Design the front cover of a standing aid's mast housing. It is the service door: behind it are the battery, fuse and control board, and it must draw off straight forward. We build 100 a year, without press tools.

Zero is the front edge of the two side panels, at floor-panel height. The side panels' outer faces are 182 mm apart. The top panel and the floor panel are 1 mm sheet, 557 mm apart over their outer faces. Both end in a half circle of 91 mm radius whose centre is 7 mm ahead of zero, and your part closes the space between them. Each has a 4.5 mm hole for an M4 screw on its centre line, 83 mm ahead of zero. A 34 mm frame tube crosses the housing, with its axis 13 mm behind zero and 124 mm above the floor panel's outer face.

It will be bumped by door frames and wiped with disinfectant.

The half-round ends of top and floor ask for a single curve, which a sheet shop can roll. So the nose is one strip of 1 mm DC01, laser cut flat and rolled to a 91 mm outer radius. The curve also makes thin sheet stiff against knocks, and there is no front corner to catch on a door frame.

It is 554 mm high and stands between the two panels. Their inner faces are 557 - 2 = 555 mm apart, so it is 0.5 mm clear of each before coating. A strip of the full 555 mm would jam or scrape when drawn off, as four coats of about 0.08 mm, on its two edges and the two panels, take 0.3 mm. With them, about 0.3 mm stays free at each end. Behind the half circle, short straight skirts run back and stop 0.6 mm before the side panels, so coated edges don't rub.

The frame tube reaches 4 mm ahead of the side panels' edge and would meet those skirts. Each has a notch there, 26 mm high, that stays 1 mm ahead of the tube. The notches are open to the rear, so the cover draws off forward past the tube.

There are no switches or sockets in the sheet, so no lead has to be unplugged to take it off. Two clips with M4 clinch nuts, which are parts of their own, are spot welded inside it, one at the top and one at the bottom. Set against the panels' inner faces, they would measure 555 mm over their outer faces and jam too. So their designer is asked to set each 0.5 mm further in, flush with the edges of the 554 mm strip. One screw through each panel draws it onto its clip and holds the cover. It is powder coated.

The part in CadQuery (millimetres):

```python
"""Nose. The service cover: it carries no wiring, and draws off forward from the battery, the fuse and every plug of the board.

y runs to the rear and z up; the brief's zero, at the floor panel's outer face, is at y = 117, z = 54.
"""

import cadquery as cq

TUBE_D = 34
RAIL_Z = 178
CROSS_Y = (130, 374)
COVER_W, COVER_T, NOSE_Y, SEAM_Y = 182, 1, 110, 117
COVER_Z = (54, 611)
SEAM_GAP = 0.6
NOSE_GAP = 0.5  # to the top panel and to the floor, before coating
NOSE_NOTCH = (CROSS_Y[0] - TUBE_D / 2 - 1, RAIL_Z, 26)

r_out, end = COVER_W / 2, SEAM_Y - SEAM_GAP
r_in = r_out - COVER_T

notch = (
    cq.Workplane("XY", origin=(0, NOSE_NOTCH[0], NOSE_NOTCH[1]))
    .box(2 * COVER_W, 10, NOSE_NOTCH[2], centered=(True, False, True))
)

nose = (
    cq.Workplane("XY", origin=(0, 0, COVER_Z[0] + COVER_T + NOSE_GAP))
    .moveTo(-r_out, end)
    .lineTo(-r_out, NOSE_Y)
    .threePointArc((0, NOSE_Y - r_out), (r_out, NOSE_Y))
    .lineTo(r_out, end)
    .lineTo(r_in, end)
    .lineTo(r_in, NOSE_Y)
    .threePointArc((0, NOSE_Y - r_in), (-r_in, NOSE_Y))
    .lineTo(-r_in, end)
    .close()
    .extrude(COVER_Z[1] - COVER_Z[0] - 2 * (COVER_T + NOSE_GAP))
    .cut(notch)
)

result = nose
```
